- Job: leads the motor cables up through the hollow base axis of a welding robot and keeps the gear grease away from them. It stands still while the turret turns round it.
- Datum: the floor of its seat in the base, heights upward.
- Seat: bore 59.94 mm, from 0 to 20, with a 1 mm chamfer at its mouth. A 54 mm hole continues below the floor.
- Seal: a rotary shaft seal 60 × 80 × 8 in the turret runs on the piece from 174 to 182. The turret's top face is at 182.
- Room: the turning parts round it leave a 64 mm bore.
- Cables: seven, within a 40 mm circle; they twist by up to 170° either way.
- Motion: the turret turns at 180°/s at most, and the reducer's hollow input, also round the piece, about 35 times as fast, with grease outside.
- Number: 300 a year.

The seal and the seat both call for 60 mm outside, so the piece is a plain tube, 60 × 54 mm and 183 long. It ends 1 mm above the turret's face, so the seal's whole width runs below the chamfered end.

The 3 mm wall leaves a 54 mm bore, which matches the hole below: the cables meet no step, and have 7 mm to spare all round. Outside, 2 mm remain to the turning parts.

The 59.94 mm seat gives 0.06 mm of interference over 20 mm. That holds the tube and closes the joint without screws.

Mild steel is enough, since the seal's lip moves at only π × 0.06 × 0.5 = 0.09 m/s. The piece is turned from tube, then seat and seal track are plunge-ground in one set-up, so that the track runs true to the press fit. The track needs Ra 0.2 to 0.8 µm and no spiral from turning, which would carry grease past the lip. All edges have 0.5 mm chamfers, for pressing in and for the cables. For the seal's lip that is too little: it leaves an end of 59 mm, and a 60 mm shaft needs a lead-in from about 56 mm. Cut on the tube at 25°, that lead-in would take 2 / tan 25° = 4.3 mm, and with 1 mm above the turret's face it would reach 3.3 mm into the seal's width. So the seal goes on over a thin tapered fitting sleeve, from 56 mm to just over 60 mm, which covers the chamfer and is then drawn off. One sleeve, greased each time, serves every tube and every later change of the seal.

The part in OpenSCAD (millimetres):

```openscad
// Swing tube. It stands on z = 80, the floor of its seat: take 80 off for the brief's heights.

$fn = 96;

POT_FOOT = 78;
TUBE_D = 60;
TUBE_WALL = 3;
TUBE_FOOT = POT_FOOT + 2;
HUB_Z = 262;

// The profile of a plain ring.
module sleeve(bore, outside, z0, z1, edge) {
    polygon([
        [bore / 2 + edge, z0],
        [outside / 2 - edge, z0],
        [outside / 2, z0 + edge],
        [outside / 2, z1 - edge],
        [outside / 2 - edge, z1],
        [bore / 2 + edge, z1],
        [bore / 2, z1 - edge],
        [bore / 2, z0 + edge]
    ]);
}

module swing_tube() {
    rotate_extrude()
        sleeve(TUBE_D - 2 * TUBE_WALL, TUBE_D, TUBE_FOOT, HUB_Z + 1, 0.5);  // the seal goes on over a tapered fitting sleeve
}

swing_tube();
```
